Please design the mount for the 12 V supply socket of a counter-top drinks machine. Measure from table level at the machine's rear left corner: x forward, y right, z up.

The socket is a panel type with an M12 x 1 thread 14 long, a flange 13.8 across and a nut 4.3 high. It faces the rear at y = 44, z = 318.5, with the seat of its flange at x = 16. The plug reaches it through a 17 mm hole in the rear wall, whose front face is x = 13.

The left end panel is the only plate to fix to: inner face y = 10, 10 thick, free to be drilled. The main circuit board below reaches up to z = 291, and the deck lies at z = 427. Allow for 50 N when somebody pulls or pushes the plug. It is dry in there. We build 40 machines a year, with one socket each.

A small plate standing out from the end panel is enough: 48 x 37 mm in 8 mm acrylic, laser-cut. The socket's thread is 14 long, so 8 of sheet and 4.3 of nut still leave 1.7. The hole is 12.2.

Two M4 screws come through the end panel at z = 310 and 327, into nuts held in T-slots. I use two so that the plate can't turn when the plug is twisted. The slots end 19 mm in, which leaves about 9 mm of sheet before the socket's hole.

The 50 N pull bends the plate across its thickness. The weakest place is at the nut pockets, where 22.4 mm of width is left: 50 N x 24 mm over a section modulus of 239 mm³ gives 5 MPa, which acrylic carries easily. The lower edge at z = 300 stays 9 mm above the circuit board.

The model, in build123d:

```python
"""Inlet plate, drawn flat: x here is the machine's y, y is its z, and z runs forward from the plate's rear face, at the machine's x = 16."""

from build123d import *

THICK = 10
SHEET = 8
PLAY = 0.2  # of the socket's thread in its hole, on the diameter
CLEAR = {3: 3.4, 4: 4.5, 5: 5.5}
NUT = {3: (5.5, 2.4), 4: (7, 3.2)}  # ISO 4032: across flats, height
T_SLOT = {3: (5, 12.5), 4: (10, 19)}  # from the plate's edge to the nut, and to the slot's end
LEFT = THICK
INLET_Y = 58
INLET_Z = (300, 337)
INLET_SCREWS_Z = (310, 327)
SOCKET_AT, SOCKET_D = (44, 318.5), 12  # barrel socket 5.5 x 2.5, M12


def block(xs, ys, mode=Mode.ADD, radius=0):
    """A rectangle from edge to edge."""
    with Locations((sum(xs) / 2, sum(ys) / 2)):
        size = abs(xs[1] - xs[0]), abs(ys[1] - ys[0])
        RectangleRounded(*size, radius, mode=mode) if radius else Rectangle(*size, mode=mode)


def about(middle, width):
    return middle - width / 2, middle + width / 2


def holes(points, d):
    with Locations(*points):
        Circle(d / 2, mode=Mode.SUBTRACT)


def t_slots(points, heading, m):
    """A screw's channel with a pocket for its nut, from each point of an edge inward."""
    (flats, high), (to_nut, to_end) = NUT[m], T_SLOT[m]
    with Locations(*[Location(p, heading) for p in points]):
        block((0, to_end), about(0, CLEAR[m]), Mode.SUBTRACT)
        block((to_nut, to_nut + high + 0.3), about(0, flats + 0.3), Mode.SUBTRACT)


with BuildPart() as plate:
    with BuildSketch():
        block((LEFT, INLET_Y), INLET_Z)
        t_slots([(LEFT, z) for z in INLET_SCREWS_Z], 0, 4)
        holes([SOCKET_AT], SOCKET_D + PLAY)
    extrude(amount=SHEET)

result = plate.part
```
